The turning head of a lift-assist arm is a welded steel box on a bearing hub. Design the piece that joins the hub to the box's floor.

Datum is the slew axis and the floor's top face. The hub is Ø146 above that face and Ø150 below it, so it offers a narrow shoulder level with the floor. It will be welded to your piece. The floor is 25 mm thick, bored Ø150.4, and can be drilled for M12 countersunk screws from below.

Inside the box, the side walls stand 110 mm either side of the axis, with 8 mm weld fillets at their feet. The back wall's inner face is 92 mm behind the axis, with a 6 mm fillet. Your piece must lie flat, clear of those fillets.

The joint carries 4.6 kN·m of tipping. Forty are needed each year.

Everything here turns on fitting enough screws between a large hub and the weld fillets. The outline is a rectangle of 166 x 198 mm with R20 corners, which stays 3 mm off the fillets' toes at the back and sides.

Eight M12 screws sit on two rectangles, 142 x 116 and 80 x 168 mm, which puts them all about 92 mm from the axis. Spaced evenly round a circle of that radius, some would fall outside the 83 mm half width. With the arm pointing forward, the most loaded screw pulls with about 12 kN (4.6 kN·m x 71 / 26,564 mm²).

The plate is 20 mm thick, so an M12 x 45 screw through the 25 mm floor fills its whole thread. S355 is laser cut, with a Ø146.8 bore that slips over the hub and rests on its shoulder. The holes are tapped after the hub is welded in.

The model, in FreeCAD:

```python
"""Hub flange. Welded to the hub; it is bolted flat on the head's floor, inside the fillets of back and sides"""

import FreeCAD as App
import Part
from FreeCAD import Vector

HUB_NECK = 146
HUB_FLANGE_T = 20
HUB_BOLTS = [(142, 116), (80, 168)]
BACK_WELD, SIDE_WELD, WELD_ROOM = 6, 8, 3  # legs of the fillets on the head's floor, and how far the hub's flange stays off their toes
HEAD_L = 200
HEAD_GAP = 220
BACK_T = 8
HUB_FLANGE = (HEAD_L - 2 * (BACK_T + BACK_WELD + WELD_ROOM), HEAD_GAP - 2 * (SIDE_WELD + WELD_ROOM))

width, depth = HUB_FLANGE
part = Part.makeBox(width, depth, HUB_FLANGE_T, Vector(-width / 2, -depth / 2, 0))
corners = [e for e in part.Edges if e.BoundBox.ZLength > HUB_FLANGE_T / 2]
part = part.makeFillet(20, corners)

holes = [Part.makeCylinder(HUB_NECK / 2 + 0.4, HUB_FLANGE_T + 2, Vector(0, 0, -1))]
for gap_x, gap_y in HUB_BOLTS:
    for x in (-gap_x / 2, gap_x / 2):
        for y in (-gap_y / 2, gap_y / 2):
            holes.append(Part.makeCylinder(12 / 2, HUB_FLANGE_T + 2, Vector(x, y, -1)))

result = part.cut(holes)
Part.show(result)
```
